This part closes the rear of a tubular electric tool and carries its M12 power connector on the centreline. Measured from the tube's end face, the tube is 40 mm outside with a seat 36.2 mm across and 8 mm deep. It has two opposite countersunk holes for M3 x 6 screws, 4 mm from the end, and a keyway 2.2 mm wide, 18.7 mm from the axis, a quarter turn from them. The connector's 12 mm shank has a flat 5.3 mm from its axis, and its nut is 15 mm across flats. A 26.6 mm round board hangs from the connector and plugs onto a 30 mm motor, whose end lies 7.4 mm inside the tube. The motor's minus tag lies in line with the keyway and its plus tag opposite; the board's minus socket lies on the side of the connector's flat, and its plus socket opposite. The board must be turned to the motor's tags before they meet, 4.7 mm short of home, and the connector must not turn when a cable is screwed on. 1,000 are needed a year.

The cap has to centre, turn and hold the connector, and stay clear of the motor. I turn it from 6061 aluminium bar, since 1,000 a year don't pay for a die.

- **Spigot:** 36.15 mm across and 7 mm long, with 0.05 mm of play in the seat. Its 28 mm bore leaves 0.7 mm round the board and a wall of about 4 mm for the two M3 threads.
- **Key:** a 2 mm cross hole takes a spring pin that runs in the keyway. It lies 3 mm from the spigot's end, so the pin engages 5 mm short of home, just before the tags meet the board, and still has metal round it.
- **Connector hole:** 12.1 mm with a flat at 5.4 mm, through a 2 mm panel. The flat is on the key's side, so that the minus socket meets the minus tag. The flat stops rotation, and its 2 mm corner radii suit an end mill.
- **Mouth:** relieved to 31 mm across and 0.5 mm deep, which leaves 0.9 mm to the motor's end.
- **Flange:** 40 mm, flush with the tube, with 0.2 mm edge chamfers.

CAD program (build123d, mm):

```python
"""Rear cap. z = 0 is the flange's underside, which lies on the tube's end face; the spigot points to -z.

LENGTH, CAP_Z and CAP_SCREW_Z count from the tool's front end."""

from math import cos, radians, sin
from build123d import *

LEAD_IN = 0.3  # chamfer on the bore, the spigot and the cross holes
LENGTH = 157
BODY_D = 40
CAP_T = 2
SEAM = 0.2
CAP_Z = LENGTH - CAP_T
SPIGOT_D, SPIGOT_L = 36.15, 7
CAP_ROOM_D = 28
CAP_RELIEF_D, CAP_RELIEF_L = 31, 0.5  # stays 0.9 clear of the motor's end
CAP_KEY_D = 2
CAP_SCREWS = 2
CAP_SCREW_Z = LENGTH - 6
SCREW_D = 3
CAP_SCREW_L = 6
PANEL_HOLE_D, PANEL_FLAT, PANEL_CORNER_R = 12.1, 5.4, 2


def polar(r, angle):
    return r * cos(radians(angle)), r * sin(radians(angle))


def half_section(*corners):
    """The half section of a round piece, from its (diameter, z) corners."""
    with BuildSketch(Plane.XZ) as section:
        Polygon(*[(d / 2, z) for d, z in corners], align=None)
    return section.sketch


def flatted_circle(d, flat, corner_r=0):
    """A D shape with its flat toward +x."""
    with BuildSketch() as shape:
        Circle(d / 2)
        with Locations((flat, 0)):
            Rectangle(d, d, align=(Align.MIN, Align.CENTER), mode=Mode.SUBTRACT)
        if corner_r:
            fillet(shape.vertices().group_by(Axis.X)[-1], corner_r)
    return shape.sketch


def evenly(count, start=0):
    return [start + k * 360 / count for k in range(count)]


CAP_SCREW_ANGLES = evenly(CAP_SCREWS, -90)


def radial_plane(r, angle, z):
    """A plane at radius r that faces away from the axis."""
    return Plane(origin=(*polar(r, angle), z), x_dir=(*polar(1, angle + 90), 0), z_dir=(*polar(1, angle), 0))


relief = CAP_RELIEF_L - SPIGOT_L
with BuildPart() as cap:
    revolve(half_section(
        (0, 0), (CAP_ROOM_D, 0), (CAP_ROOM_D, relief + LEAD_IN), (CAP_ROOM_D + 2 * LEAD_IN, relief),
        (CAP_RELIEF_D, relief), (CAP_RELIEF_D + 2 * CAP_RELIEF_L, -SPIGOT_L),
        (SPIGOT_D - 2 * LEAD_IN, -SPIGOT_L), (SPIGOT_D, LEAD_IN - SPIGOT_L), (SPIGOT_D, 0), (BODY_D - 2 * SEAM, 0),
        (BODY_D, SEAM), (BODY_D, CAP_T - SEAM), (BODY_D - 2 * SEAM, CAP_T), (0, CAP_T)), Axis.Z)
    extrude(flatted_circle(PANEL_HOLE_D, PANEL_FLAT, PANEL_CORNER_R), CAP_T, mode=Mode.SUBTRACT)
    # two screws, and the key at +x
    with Locations(*[radial_plane(SPIGOT_D / 2, angle, CAP_SCREW_Z - CAP_Z) for angle in CAP_SCREW_ANGLES]):
        CounterSinkHole(SCREW_D / 2, SCREW_D / 2 + LEAD_IN, CAP_SCREW_L, 90)
    with Locations(radial_plane(SPIGOT_D / 2, 0, CAP_SCREW_Z - CAP_Z)):
        CounterSinkHole(CAP_KEY_D / 2, CAP_KEY_D / 2 + LEAD_IN, CAP_SCREW_L, 90)

result = cap.part
```
